On a moving robot carriage, an energy chain 81 mm wide ends on this part, which hangs between two upright plates 88 mm apart, each with two M5 bolts 32 mm apart on a level line. Taking the rear bolts as datum, the chain's end piece is bolted down with two M5 at 76 mm forward and ±22 mm from the centreline, with its first hinge at 114 mm; a cable grip, 16 mm long, sits at 27 mm on two M5 at ±24 mm, and both stand on a level 20 mm below the bolts. A 12 mm and a 5 mm cable come up from below, behind the grip, and enter it 12 mm above that level and 12 mm either side of the centreline. Chain and cables load it with up to about 10 N m in bending; 150 a year, indoors.

A channel suits the task: its floor carries chain and grip, and its walls bolt to the uprights and stiffen the overhang. It is laser-cut from 2 mm DC01 sheet, bent twice and powder coated.

- At 88 mm outside it fills the space between the uprights. The 84 mm inside clears the chain by 1.5 mm a side.
- The walls are 34 mm high. Together they give 2 × 2 × 34² / 6 = 770 mm³, so 10 N m makes 13 MPa.
- The length is 136 mm, from 14 mm behind the rear bolts to just past the chain's first hinge.
- The floor is cut away behind the grip, 56 mm wide and 32 mm long, so both cables can rise without a sharp turn. The cut ends 1 mm before the grip, which holds the thick cable 6 mm above the edge.
- Strips 16 mm wide remain beside the notch and join the walls to the floor. Its inner corners have 5 mm radii.

CAD program (build123d, mm):

```python
"""Chain shelf. The cables rise through the notch in its floor, and the grip holds them clear of the cut edge.

The part's origin is midway along the underside of its floor, 54 mm ahead of the rear bolts and 22 mm below them; X points forward and Z up."""

from collections import namedtuple
from build123d import *

FAR = (0, 1, 0)
UP = (0, 0, 1)
BOTH = (-1, 1)
ON = (Align.CENTER, Align.CENTER, Align.MIN)
PITCH = {3: 0.5, 4: 0.7, 5: 0.8, 6: 1, 8: 1.25, 12: 1.5}
CLEAR = {3: 3.4, 4: 4.5, 5: 5.5, 6: 6.6, 8: 9}
FOOT_T = 19
SADDLE_TOP = 92.5
PLATE_T = 19
PLATE_Z = FOOT_T + SADDLE_TOP
PLATE_TOP = PLATE_Z + PLATE_T
LINK_H = 50
LINK_PLAY = 0.3
CHAIN_R = 75
CHAIN_MOVING_X = 182
CHAIN_SCREW = (38, 22)
TRAY_T = 1.5
CHAIN_LOW = FOOT_T + TRAY_T + LINK_H / 2 + LINK_PLAY
CHAIN_HIGH = CHAIN_LOW + 2 * CHAIN_R
SHELF_X, SHELF_L, SHELF_W, SHELF_H, SHELF_T = 122, 136, 88, 34, 2
SHELF_Z = CHAIN_HIGH - LINK_H / 2 - LINK_PLAY - SHELF_T
BRACKET_X = 68
BRACKET_SCREW, BRACKET_BOLT_Z = (32, 36), 60
GRIP_L = 16
GRIP_BOLT_Y = 24
GRIP_SHELF_X = 95
SHELF_NOTCH_X, SHELF_NOTCH_W, SHELF_NOTCH_R = GRIP_SHELF_X - GRIP_L / 2 - 1, 56, 5  # the shelf's floor begins at the grip


def symmetric(half):
    return [*half, *[(-p[0], *p[1:]) for p in reversed(half)]]


def outline(corners, plane=Plane.XY, voids=(), r=0):
    """A sketch from corners (u, v) or (u, v, radius), less its voids; r rounds the corners that name no radius."""
    with BuildSketch(plane) as sketch:
        Polygon(*[p[:2] for p in corners], align=None)
        for p in corners:
            if radius := p[2] if len(p) > 2 else r:
                fillet(sketch.vertices().sort_by_distance((*p[:2], 0))[0], radius)
        for void in voids:
            add(outline(void), mode=Mode.SUBTRACT)
    return sketch.sketch


Holes = namedtuple("Holes", "at along d depth kind blind sunk", defaults=("drill", False, None))


def pilot(holes):
    """Diameter and full depth of the drill that goes first."""
    d = {"drill": holes.d, "ream": holes.d - 0.2, "tap": round(holes.d - PITCH.get(holes.d, 0) + 0.01, 1)}[holes.kind]
    beyond = {"drill": 0, "ream": 0.5, "tap": 2 * PITCH.get(holes.d, 0)}[holes.kind]
    return d, holes.depth + beyond * holes.blind


def drill(table):
    """Cuts the holes of a table into the part that is being built."""
    for holes in table:
        d, depth = pilot(holes)
        with BuildPart() as hole:
            barrel(holes.d, 0, holes.depth)
            if holes.sunk:
                barrel(holes.sunk[0], 0, holes.sunk[1])
            if holes.blind:
                barrel(d, 0, depth)
                with Locations((0, 0, depth)):
                    Cone(d / 2, 0, 0.3 * d, align=ON)
        with Locations(*[Plane(p, z_dir=holes.along) for p in holes.at]):
            add(hole.part, mode=Mode.SUBTRACT)


def barrel(d, z0, z1, mode=Mode.ADD):
    with Locations((0, 0, min(z0, z1))):
        Cylinder(d / 2, abs(z1 - z0), align=ON, mode=mode)


Bent = namedtuple("Bent", "length width height t corner foot_holes wall_holes")
SHELF_BOLTS = [BRACKET_X, BRACKET_X + BRACKET_SCREW[0]]
SHELF = Bent(SHELF_L, SHELF_W, SHELF_H, SHELF_T, 5, [(CHAIN_MOVING_X - CHAIN_SCREW[0] - SHELF_X, s * CHAIN_SCREW[1], CLEAR[5]) for s in BOTH]
             + [(GRIP_SHELF_X - SHELF_X, s * GRIP_BOLT_Y, CLEAR[5]) for s in BOTH],
             [(x - SHELF_X, PLATE_TOP + BRACKET_BOLT_Z - SHELF_Z, CLEAR[5]) for x in SHELF_BOLTS])


def bent_channel(size):
    t, half = size.t, size.width / 2
    with BuildPart() as part:
        extrude(outline(symmetric([(half, 0, 2 * t), (half, size.height), (half - t, size.height), (half - t, t, t)]), Plane.YZ), size.length / 2, both=True)
        fillet(part.edges().filter_by(Axis.Y).group_by(Axis.Z)[-1], size.corner)
        drill([Holes([(x, y, 0)], UP, d, t) for x, y, d in size.foot_holes] + [Holes([(x, -half, z)], FAR, d, size.width) for x, z, d in size.wall_holes])
    return part.part


SHELF_NOTCH = [(x, s * SHELF_NOTCH_W / 2, SHELF_NOTCH_R) for s in (1, -1) for x in (-SHELF_L / 2, SHELF_NOTCH_X - SHELF_X)[::s]]

mouth = [(-SHELF_L, -SHELF_W / 2), (-SHELF_L / 2, -SHELF_W / 2), (-SHELF_L / 2, SHELF_W / 2), (-SHELF_L, SHELF_W / 2)]
with BuildPart() as part:
    add(bent_channel(SHELF))
    extrude(outline([*mouth[:2], *SHELF_NOTCH[::-1], *mouth[2:]]), SHELF_T, dir=UP, mode=Mode.SUBTRACT)

result = part.part
```
